- Encloses the encoder behind a 20 mm square motor and keeps dust off its glass disc. 20,000 a year.
- Datum: the motor bracket's rear face, z = 0, rearward positive.
- Inside: boards and holder, up to 17.7 square. The cable's plug ends at z = 18.2; its cores need about 5 mm to bend, then come a 2.5 clamp and a 1.2 bush flange against the end plate.
- Outside: no larger than the 20 mm frame.
- An end plate closes the rear. Two M2 screws through it, on a 22 circle, reach the bracket and pull everything together.
- A side cover lies along one face. Its two hooks, 3.7 either side of centre, have legs 2 wide and 1.3 thick, from z = 25.45 to 26.75, and toes starting 1.1 below the outer face. They are pressed in from the side behind their final place, then slid forward.

Everything inside is square and the section never changes, so a square tube does the job. I saw it from extruded 6063-T6, 20 outside with a 1 mm wall, and mill both ends flat. A die-casting would need draft over the whole length, which the 0.15 a side round the holder can't give.

The length follows from the cable: 18.2 + 5 + 2.5 + 1.2 = 26.9, so 27.

It has no screws of its own. The end plate's two screws run inside the corners and clamp it end to end, so the thin wall needs no threads.

Two notches in the rear edge take the hooks. Each is 2.2 wide, 0.1 more than the leg on either side, and 1.8 deep, 0.25 more than the leg at either end. They are open to the rear because the hooks come in from there, and the end plate then shuts them. The outer edges of both ends have 0.2 chamfers, and the tube is tumbled and painted black.

CAD program (CadQuery, mm):

```python
"""Encoder cover."""

import cadquery as cq

FRAME, FRAME_R = 20, 1.5
COVER_L = 27
SEAM = 0.2
COVER_WALL = 1
HOOK_AT = 3.7
HOOK_W = 2
HOOK_T = 1.3
HOOK_PLAY, HOOK_END_PLAY = 0.1, 0.25
HOOK_NOTCH = HOOK_T + 2 * HOOK_END_PLAY

bore = (
    cq.Workplane("XY")
    .rect(FRAME - 2 * COVER_WALL, FRAME - 2 * COVER_WALL)
    .extrude(COVER_L)
    .edges("|Z")
    .fillet(FRAME_R - COVER_WALL)
)

notches = (
    cq.Workplane("XY", origin=(-FRAME / 2, 0, COVER_L))
    .pushPoints([(0, side * HOOK_AT) for side in (1, -1)])
    .box(3 * COVER_WALL, HOOK_W + 2 * HOOK_PLAY, 2 * HOOK_NOTCH)
)

cover = (
    cq.Workplane("XY")
    .rect(FRAME, FRAME)
    .extrude(COVER_L)
    .edges("|Z")
    .fillet(FRAME_R)
    .faces("<Z or >Z")
    .edges()
    .chamfer(SEAM)
    .cut(bore)
    .cut(notches)
)

result = cover
```
